One connector of a server cable arm needs two sprung jobs done from the same pair of rivets: latching to a rail tongue and holding out a lock button. All distances run from the connector's mouth, at mid-height, on the inside of its flat web. The 2 mm rivets are at 27 mm, 3.3 mm either side of centre. Toward the mouth, a 1.3 mm tongue slides in a 1.9 mm gap. Its tines are 14 mm apart, with holes 8.5 to 11 mm off centre and loaded edges at 6 mm. A push pad with a 3 mm peg sits at 8.5 mm and a travel stop with a 2 mm tail at 18 mm. The latch holds 100 N. Away from the mouth, the button's axis is at 49.5 mm; its back rests 1.6 mm off the web, its 3.5 mm neck passes through the spring, and it is pressed in 2.3 mm. A rivet head begins at 57.5 mm. Make 50,000 a year.

Both jobs start at the same rivets and point opposite ways, so one strip of 0.38 mm hard 301 stainless serves them, with a leaf at each end. A progressive die makes it, with bends of four thicknesses.

The latch leaf is 13 mm wide, to fit between the tines. It steps 2 mm off the web to let the tongue under, and carries two hooks bent back to the web. Ramps lift them as the tongue enters; their square backs hold 50 N each.

The lock leaf steps off by 1.6 mm, so that it lies against the button's back. The button is 22.5 mm from the rivets, which gives about 3 N/mm, or 7 N before any preload when it is pressed by 2.3 mm. That is easy for a finger. A 3.8 mm hole leaves the neck loose, because the button slides straight while the leaf tilts. The leaf ends at 54.5 mm, 3 mm short of the next rivet head.

The model shows the spring free, as the die makes it. A spring made to the shape in which the leaves sit would only touch the button and the web, with no force to hold the button out or the hooks down. So the first bend of each step is 33°, against 35° for the second, which leaves each leaf 2° further toward the web. At the button, 19.4 mm from the start of the step, that is 0.7 mm, or 2 N at rest and 9 N when pressed in, still easy for a finger. The hooks' tips, as far from their own step, would reach 0.7 mm into the web, and so press on it with about 2 N too.

The model, in FreeCAD:

```python
"""Support spring. The latch spring, with a second leaf that presses on the lock button's nib"""

from math import copysign, cos, radians, sin
import FreeCAD as App
import Part
from FreeCAD import Vector

LEAF_T = 0.38
LEAF_R = 1.52
RIVET_HOLE = 2.1
PEG_HOLE = 3.1
PAD_Y = 8.5
LEAF_RISE, LEAF_W, LEAF_ROOT, LEAF_A = 2, 13, 6.2, 35
RIVET_Y, RIVET_Z = 27, 3.3
PRELOAD = 2  # degrees that the leaves are bent further toward the web than they sit: the spring is drawn free
HOOK_Y, HOOK_L, HOOK_A, HOOK_Z = 0.5, 5.5, 55, 8.2
HOOK_RAMP, HOOK_LEAD = 4, 0.9  # the ramp begins so far back in the hook's bend, outside the tongue's way
LIMIT_Y = 18
SWIVEL_Y = 59.5
LOCK_ARM, COLLAR_H, NIB_D, NIB_H = 10, 1, 5, 0.6
LOCK_HOLE = 3.8


def polar(length, angle):
    return Vector(length * cos(radians(angle)), length * sin(radians(angle)), 0)


def course(start, heading, moves, left=0):
    """Lines and arcs in a row, or the row that runs so far to their left. A move is a length, or (radius, degrees to the left).
    Gives the start, then the middle and the end of each move."""
    at = Vector(*start) + polar(left, heading + 90)
    points = [at]
    for move in moves:
        if isinstance(move, tuple):
            radius, angle = move[0] - left * copysign(1, move[1]), move[1]
            middle = at + polar(2 * radius * sin(radians(abs(angle) / 4)), heading + angle / 4)
            at = at + polar(2 * radius * sin(radians(abs(angle) / 2)), heading + angle / 2)
            heading += angle
        else:
            middle = at + polar(move / 2, heading)
            at = at + polar(move, heading)
        points += [middle, at]
    return points


def trace(points, moves):
    """Draws the points of a course."""
    edges = []
    for move, start, middle, end in zip(moves, points[::2], points[1::2], points[2::2]):
        if isinstance(move, tuple):
            edges.append(Part.Arc(start, middle, end).toShape())
        else:
            edges.append(Part.makeLine(start, end))
    return edges


def band(start, heading, moves, thickness):
    """The section of a bent sheet, from its middle line."""
    one, other = (course(start, heading, moves, side * thickness / 2) for side in (1, -1))
    other = other[::-1]
    edges = trace(one, moves) + [Part.makeLine(one[-1], other[0])]
    edges += trace(other, moves[::-1]) + [Part.makeLine(other[-1], one[0])]
    return Part.Face(Part.Wire(edges))


def joggle(rise, radius, angle):
    """Moves that step a line sideways by rise (to the left if angle is positive), and the length that they take."""
    a = radians(abs(angle))
    slope = (rise - 2 * radius * (1 - cos(a))) / sin(a)
    return [(radius, angle), slope, (radius, -angle)], 2 * radius * sin(a) + slope * cos(a)


def make_leaf(start, heading, moves):
    section = band(start, heading, moves, LEAF_T)
    section.translate(Vector(0, 0, -LEAF_W / 2))
    return section.extrude(Vector(0, 0, LEAF_W))


def make_hole(diameter, y, z=0):
    return Part.makeCylinder(diameter / 2, 2 * LEAF_RISE, Vector(0, y, z), Vector(-1, 0, 0))


RIVETS = [(RIVET_Y, side * RIVET_Z) for side in (1, -1)]
LOCK_Y = SWIVEL_Y - LOCK_ARM
LEAF_MID_R = LEAF_R + LEAF_T / 2
LATCH_STEP, LATCH_STEP_L = joggle(LEAF_RISE, LEAF_MID_R, -LEAF_A)
LATCH_MOVES = [LEAF_ROOT, (LEAF_MID_R, PRELOAD - LEAF_A), *LATCH_STEP[1:], RIVET_Y - LEAF_ROOT / 2 - LATCH_STEP_L - HOOK_Y]
HOOK_MOVES = [HOOK_Z - LEAF_W / 2, (LEAF_MID_R, -HOOK_A)]
HOOK_LEG = (LEAF_RISE - LEAF_R * (1 - cos(radians(HOOK_A)))) / sin(radians(HOOK_A))
LOCK_STEP, LOCK_STEP_L = joggle(COLLAR_H + NIB_H, LEAF_MID_R, LEAF_A)
LOCK_MOVES = [(LEAF_MID_R, LEAF_A - PRELOAD), *LOCK_STEP[1:], LOCK_Y + NIB_D - RIVET_Y - LEAF_ROOT / 2 - LOCK_STEP_L]


def make_latch_spring():
    """Leaf with two hooks, which lie on the web and stand in the holes of the rail's tongue"""
    start = (-LEAF_RISE - LEAF_T / 2, LEAF_W / 2)
    section = band(start, 90, [*HOOK_MOVES, HOOK_LEG], LEAF_T)
    section.rotate(Vector(0, 0, 0), Vector(1, 0, 0), 90)
    section.translate(Vector(0, HOOK_Y, 0))
    hook = section.extrude(Vector(0, HOOK_L, 0))

    root = course(start, 90, HOOK_MOVES)[-1]
    root = Vector(root.x, HOOK_Y, root.y)
    along = Vector(sin(radians(HOOK_A)), 0, cos(radians(HOOK_A)))
    normal = Vector(cos(radians(HOOK_A)), 0, -sin(radians(HOOK_A)))
    corners = [
        root - along * HOOK_LEAD,
        root + Vector(0, HOOK_RAMP, 0) + along * HOOK_LEG,
        root + along * HOOK_LEG,
    ]
    ramp = Part.Face(Part.makePolygon([*corners, corners[0]]))  # a ramp leads the tongue in
    ramp.translate(normal * (-2 * LEAF_T))
    ramp = ramp.extrude(normal * (4 * LEAF_T))

    bend = Vector(-LEAF_T / 2 - LEAF_MID_R, RIVET_Y - LEAF_ROOT / 2, 0)  # centre of the leaf's first bend: the preload turns the hooks about it
    hook = hook.cut(ramp)
    hooks = [hook, hook.mirror(Vector(0, 0, 0), Vector(0, 0, 1))]
    for hook in hooks:
        hook.rotate(bend, Vector(0, 0, 1), PRELOAD)
    leaf = make_leaf((-LEAF_T / 2, RIVET_Y + LEAF_ROOT / 2), -90, LATCH_MOVES)
    holes = [make_hole(RIVET_HOLE, y, z) for y, z in [*RIVETS, (LIMIT_Y, 0)]]
    peg_hole = make_hole(PEG_HOLE, PAD_Y)
    return leaf.multiFuse(hooks).cut([*holes, peg_hole])


lock_leaf = make_leaf((-LEAF_T / 2, RIVET_Y + LEAF_ROOT / 2), 90, LOCK_MOVES)
lock_hole = make_hole(LOCK_HOLE, LOCK_Y)

result = make_latch_spring().fuse(lock_leaf).cut(lock_hole).removeSplitter()
Part.show(result)
```
